When a 27 kg vacuum valve is lifted against the underside of a chamber, two of these pins bring its aluminium flange into line before the bolts go in. Each sits permanently in a blind flange hole, 10 mm in diameter and 14 mm deep from the mounting face. It enters a 10 H7 hole or slot in the chamber, 15 mm deep from the same face, and must slide in and out by hand at every service. The bolts carry the working loads. The pins stand in room air outside the seal and go through bakes at 150 °C. We need 800 a year.

One pin needs two fits: tight in the flange and free in the chamber. The lower 13 mm is 10.03 mm in diameter, a 0.03 mm press. The rest is 9.98 mm, which slides in an H7 hole. The step lies 1 mm below the flange face, so no press diameter reaches the chamber.

The pin is 26 mm long and stands 12 mm proud, 3 mm short of the bottom of the chamber's hole. A 3 mm nose radius lets it find the hole while the heavy valve is still off line, and a 0.5 mm chamfer starts the press.

I turn it from 303 stainless, which cuts freely, and grind both diameters in one setting so that they are concentric. 303 expands about three quarters as much as aluminium. At 150 °C the press loses only about 0.01 mm.

The model, in build123d:

```python
"""Locating pin, nose up. Z = 0 is its pressed end, 14 mm below the flange's mounting face."""

from build123d import *

PIN_D, PIN_PROUD, PIN_SUNK, PIN_NOSE = 10, 12, 14, 3
PIN_PLAY = 0.02  # f7, for an H7 hole and an H7 slot in the chamber
PRESS = 0.03
UP = (Align.CENTER, Align.CENTER, Align.MIN)


def rim(piece, z):
    """The largest round edge at a height."""
    return piece.edges().filter_by(GeomType.CIRCLE).filter_by_position(Axis.Z, z - 0.01, z + 0.01).sort_by(SortBy.RADIUS)[-1]


with BuildPart() as pin:
    Cylinder((PIN_D + PRESS) / 2, PIN_SUNK - 1, align=UP)
    Cylinder((PIN_D - PIN_PLAY) / 2, PIN_SUNK + PIN_PROUD, align=UP)
    fillet(rim(pin, PIN_SUNK + PIN_PROUD), PIN_NOSE)
    chamfer(rim(pin, 0), 0.5)

result = pin.part
```
